Where a prosthetic thumb leaves the palm, its bracket, wires and pivot lie open. A soft cover should close the gap, look like the ball of a thumb and move with it.

Datum: the swing axis, along Y to the fingertips; X along the bracket to the thumb, Z out of the bracket's palm side.

- Thumb: pivots about Z at X 28, its length leaning 32° from Y toward X. Its rounded heel has a 23 mm radius and is 29 mm wide at the pivot. From there it bends 32° back, until its length lies along Y.
- A hard core on the bracket, shaped to suit this part, backs it from inside.
- Palm: a well floor 10 mm below the swing axis, rising to 6.6 mm below it beyond Y 19.7. The bracket stands at 16° or 84° to this floor and must swing between.
- It goes on over the finished thumb.
- Keeps out dirt; sweat and daylight.
- 120 a year.

The cover has to stretch over the whole thumb once and then flex at every grip, in sweat and light. EPDM suits that. It is pressed in a mould that parts at the widest line, with a heel-shaped former drawn out through the opening.

The body is a rounded ball about 50 mm wide and 32 mm high, narrowing through a slight waist to a collar that ends on the heel at about X 19. The wall is 1.9 mm over the core as far as X 4, thins to 1 mm at X 10 and stays so through the collar, which must give.

The collar's opening is cut 0.35 mm inside the heel's surface, so it is stretched on and wipes the heel. On the web side the bending thumb would push into it. There it is cut back to the heel as it lies at 30°, so that the thumb then lifts the lip by only 0.6 mm, and by about 1.2 mm at its full 32°.

Through the whole wall, that cut would leave the web side of the lip up to about 1.5 mm off the open thumb, where it would neither wipe nor keep out dirt. So the cut spares the outer 0.5 mm of the wall, which runs on for about 2 mm as a flap. The flap rests on the open heel and folds back as the thumb bends.

The underside is trimmed to the well's floor: 0.25 mm clear of it at 16°, and at most 0.4 mm into it at 84°, where the soft edge gives.

The model, in CadQuery:

```python
"""Thumb boot. A gaiter that rises out of the palm and hugs the thumb's heel. It is bonded to its core; its lip gives way as the thumb closes."""

import math
import cadquery as cq

SWING_X, SWING_Z, SWING_START, SWING_RANGE = 16, 14, 16, 68
THUMB_Y, THUMB_ARM, THUMB_LEAN = 28, 28, 32
HEEL_R = 23
THUMB_ROWS = [(-HEEL_R, -14.5, 14.5, -HEEL_R, HEEL_R, 2), (11, -14.3, 14.3, -22.4, 23.2, 2.15), (16.5, -14.1, 14.1, -22.3, 20, 2.15),
              (23, -13.8, 13.8, -22.2, 13.9, 2.2), (35, -13, 13, -22, 10.2, 2.5), (50, -12.2, 12.2, -21.8, 7.8, 2.9), (63, -11.4, 11.4, -21.3, 4.4, 2.8)]
BOOT_WALL = 1.9
BOOT_ROWS = [(-16, -22.5, 28, 16, 2), (4, -21.6, 27.7, 15.5, 2), (10, -19.7, 26.7, 14.5, 2), (17.3, -21.7, 24.3, 13.8, 2), (20.5, -20.3, 22.4, 11.9, 2)]
COLLAR_WALL, LIP_GRIP = 1, 0.35  # the thin collar is stretched onto the heel, and wipes it
LIP_GIVE, LIP_LANDS = 0.6, 30  # the thumb's web lifts the lip so far at this flexion
LIP_FLAP = 0.5  # thickness of the flap that runs on from the lip to the open heel, and folds back as the thumb bends
BOOT_HEM, HEM_RAMP = ((-60, 12), (0, 0), (6, -1.5)), 9  # its lower edge (x, z), inside the palm
WELL_Z = 4
WELL_STEP = (47.7, 7.4)
WELL_PLAY = 0.25
ORIGIN, X, Y, Z = (0, 0, 0), (1, 0, 0), (0, 1, 0), (0, 0, 1)


def row_at(rows, y):
    """The row at y, on curves that pass through the given rows and never overshoot them."""
    k = max(i for i in range(len(rows) - 1) if i == 0 or rows[i][0] <= y)
    rates = [[(v - u) / (b[0] - a[0]) for u, v in zip(a, b)] for a, b in zip(rows, rows[1:])]
    slopes = [rates[0], *([2 * p * q / (p + q) if p * q > 0 else 0 for p, q in zip(a, b)] for a, b in zip(rates, rates[1:])), rates[-1]]
    h = rows[k + 1][0] - rows[k][0]
    t = (y - rows[k][0]) / h
    return tuple((1 + 2 * t) * (1 - t) ** 2 * a + t * (1 - t) ** 2 * h * p + t * t * (3 - 2 * t) * b + t * t * (t - 1) * h * q
                 for a, b, p, q in zip(rows[k], rows[k + 1], slopes[k], slopes[k + 1]))


def ring(points):
    return cq.Wire.assembleEdges([cq.Edge.makeSpline(points, periodic=True, parameters=list(range(len(points) + 1)))])


def girth(y, x0, x1, z0, z1, fullness):
    turns = [math.radians(-84 + 15 * k) for k in range(24)]
    reach = [(abs(math.cos(t)) ** fullness + abs(math.sin(t)) ** fullness) ** (-1 / fullness) / 2 for t in turns]
    return ring([cq.Vector((x0 + x1) / 2 + (x1 - x0) * r * math.cos(t), y, (z0 + z1) / 2 + (z1 - z0) * r * math.sin(t)) for t, r in zip(turns, reach)])


def dome(row, depth):
    y, x0, x1, z0, z1, fullness = row
    x, z = (x0 + x1) / 2, (z0 + z1) / 2
    return [(y + depth * (1 - math.cos(t)), x + (x0 - x) * math.sin(t), x + (x1 - x) * math.sin(t), z + (z0 - z) * math.sin(t), z + (z1 - z) * math.sin(t), fullness)
            for t in map(math.radians, range(10, 91, 10))]


def body(rows, wall, start, past):
    """A smooth solid along Y through rows. wall moves its skin inward; start is the depth of its dome; past lengthens the open end."""
    def slope(k, i):
        a, b = rows[max(k - 1, 0)], rows[min(k + 1, len(rows) - 1)]
        return (b[i] - a[i]) / (b[0] - a[0])

    first, *middle, last = [(r[0], *(r[i] + wall * math.hypot(1, slope(k, i)) * (1 if i % 2 else -1) for i in range(1, 5)), r[5]) for k, r in enumerate(rows)]
    laid = [*dome((first[0] + wall, *first[1:]), start - wall), *middle, (last[0] + past, *last[1:])]
    runs = [(0, *laid[0])]
    for a, b in zip(laid, laid[1:]):
        runs.append((runs[-1][0] + math.hypot(b[0] - a[0], max(abs(v - u) for u, v in zip(a[1:5], b[1:5]))), *b))
    count = 22
    rings = [girth(*row_at(runs, runs[-1][0] * k / count)[1:]) for k in range(count + 1)]
    return cq.Workplane(obj=cq.Solid.makeLoft(rings))


def thumb_body(wall=0.0):
    return body(THUMB_ROWS, wall, start=HEEL_R, past=abs(wall))


def boot_body(wall=0.0, flare=0.0):
    """flare widens the collar."""
    rows = [(x, -y1 - f, f - y0, -h - f, h + f, fullness) for (x, y0, y1, h, fullness), f in zip(BOOT_ROWS, (0, 0, flare, flare, flare))]
    return body(rows, wall, start=-BOOT_ROWS[0][0], past=abs(wall) / 4).rotate(ORIGIN, Z, -90)


def heel_room(gap, flexion):
    """What the thumb takes up, seen from the bracket."""
    return (
        thumb_body(-gap)
        .rotate(ORIGIN, X, flexion)
        .rotate(ORIGIN, Y, -90)
        .rotate(ORIGIN, Z, -THUMB_LEAN)
        .translate((THUMB_ARM, 0, 0))
    )


def under_well(wall=0.0, ramp=3):
    """All below the floor of the palm's well, which steps up toward the fingertips."""
    y, top = WELL_STEP[0] + wall / 2, WELL_STEP[1] - min(wall, 0.7 * wall)
    floor = [(-20, -40), (-20, WELL_Z - wall), (y - ramp, WELL_Z - wall), (y, top), (80, top), (80, -40)]
    return cq.Workplane("YZ").workplane(offset=-60).polyline(floor).close().extrude(140)


def under_hem(*corners):
    """All below the boot's hem, seen from the bracket; corners carry the hem on."""
    return cq.Workplane("XZ").workplane(offset=-60).polyline([*BOOT_HEM, *corners, (-60, -60)]).close().extrude(120)


def from_bracket(shape, swing=0):
    """A shape in the hand, seen from the bracket of the thumb after this swing."""
    return shape.translate((-SWING_X, -THUMB_Y, -SWING_Z)).rotate(ORIGIN, Y, SWING_START + swing)


def boot_lump(wall=0.0):
    """The boot's outside or inside as a solid, flat underneath where it lies on the well's floor."""
    return (
        boot_body(wall, flare=max(wall - COLLAR_WALL, 0))
        .cut(from_bracket(under_well(-WELL_PLAY - wall)))
        .cut(under_hem((7.5, -8), (12, -60)))
        .cut(from_bracket(under_well(ramp=HEM_RAMP).translate((0, 0, -0.4)), SWING_RANGE))
    )


# room for the bent thumb's web, under the flap
web_room = boot_lump(LIP_FLAP).intersect(heel_room(-LIP_GIVE, LIP_LANDS))

boot = (
    boot_lump()
    .cut(boot_lump(BOOT_WALL))
    .cut(heel_room(-LIP_GRIP, 0))
    .cut(web_room)
)

result = boot
```
